Inside the pedestal of a bench machine, two 6002 bearings sit in one bore and carry a vertical spindle. This part holds their outer rings apart.

- Pedestal bore: 32 mm, shared with the bearings.
- Distance between the outer rings: 8 mm, equal to the ring that separates the inner rings.
- Only the outer rings may be touched; their faces begin at about 28 mm diameter.
- A ring of 19.5 mm diameter turns inside it.
- Load: 130 N downwards, from the disc's weight and a hand leaning on it.
- It goes in from below, after the upper bearing.
- One for each machine, 20 a year.

Its length matters most: if it were longer than the 8 mm of the inner ring, clamping the spindle would load the balls sideways. Turning and boring from 304 bar gives two parallel faces.

The outside is 31.9 mm, which leaves 0.1 mm in the 32 mm bore, so the ring slides in by hand while the bearings do the locating. The bore is 28 mm, 4.25 mm clear of the turning ring all round.

Chamfers of 0.3 mm on every edge ease it past the mouth of the bore. They leave a land from 28.6 to 31.3 mm, wholly on the outer rings. Its area is 127 mm², so 130 N makes about 1 MPa.

The part in CadQuery (millimetres):

```python
"""Outer spacer."""

import cadquery as cq

BREAK = 0.3  # lead-in chamfer of turned edges

BEARING = (15, 32, 9)  # 6002
SPACER_H = 8
RETAINER_BORE = 28

spacer = (
    cq.Workplane("XY")
    .circle((BEARING[1] - 0.1) / 2)
    .circle(RETAINER_BORE / 2)
    .extrude(SPACER_H)
    .edges("%CIRCLE")
    .chamfer(BREAK)
)

result = spacer
```
